Please design the pin that joins the milking arm to its shoulder. The arm ends in a fork: two 8 mm cheeks, outer faces 156 apart, bored 42.04. Centred between them is a hub 120 long with a 6207 bearing (35 bore, 17 wide) flush in each end and a distance tube between.

An angle sensor needs the hub's end exactly 18 from the first cheek's outer face. A 5 mm flange with a 20.2 bore will be welded to your pin and screwed to that face. At the other cheek a loose sleeve, 35 bore, reaches from the bearing to 1 mm past the cheek; a washer and an M10 bolt in the pin's end clamp the stack. The pin goes in from the first cheek. Peak load is a 1,360 N m couple tilting the hub in the fork, plus 2.8 kN across the pin. 1,000 a year.

One turned length sets the sensor's distance, so I put it on the pin. A shoulder of 41.98 fills the first cheek's bore and is 18 long, from the flange to the bearing. The fork's own width then doesn't matter.

Beyond the shoulder the pin is 34.98 and slides through both bearings and the tube. Its last 5 mm taper to find the way in. A 20 mm stub, 5 long, centres the flange for welding. The body is 155 long, while the sleeve ends at 157, so the washer clamps the sleeve and never bottoms on the pin. The M10 thread is in a hole 24 deep.

The couple puts 1,360 / 0.148 = 9.2 kN on each cheek, 22.5 mm from the bearing's middle: 207 N m over 4.2 cm³, or 49 MPa. The 2.8 kN adds under 10. Plain 304 bar is enough, since the inner rings don't turn on it.

The model, in FreeCAD:

```python
"""Reach pin."""

import FreeCAD as App
import Part
from FreeCAD import Vector

# bearing bore, hub length, half the room between the cheeks, the pin's shoulder, and the room for a lip seal
REACH_JOINT = {"bore": 35, "hub_l": 120, "gap": 70, "collar": 42, "seal": 0}
PLATE_T = 8
WASHER_T = 5
PIN_STUB_D = 20


def turned(profile):
    """A profile of (radius, z), revolved about z."""
    points = [Vector(r, 0, z) for r, z in profile]
    face = Part.Face(Part.makePolygon(points + points[:1]))
    body = face.revolve(Vector(0, 0, 0), Vector(0, 0, 1), 360)
    return Part.makeSolid(body.Shells[0])


def bearing_depth(j):
    """From a cheek's outer face to its bearing."""
    return j["gap"] + PLATE_T - j["hub_l"] / 2 + j["seal"]


def axle(j):
    """Its shoulder lies in one cheek and bears on the first bearing; its long nose finds the distance tube."""
    r = j["bore"] / 2 - 0.01
    shoulder = j["collar"] / 2 - 0.01
    step = bearing_depth(j)
    length = 2 * (j["gap"] + PLATE_T) - 1
    return turned([(0, -WASHER_T), (PIN_STUB_D / 2, -WASHER_T), (PIN_STUB_D / 2, 0), (shoulder, 0),
                   (shoulder, step - 1.5), (shoulder - 0.8, step), (r, step),
                   (r, length - 5), (r - 2, length), (5, length), (5, length - 24), (0, length - 24)])


result = axle(REACH_JOINT)
Part.show(result)
```
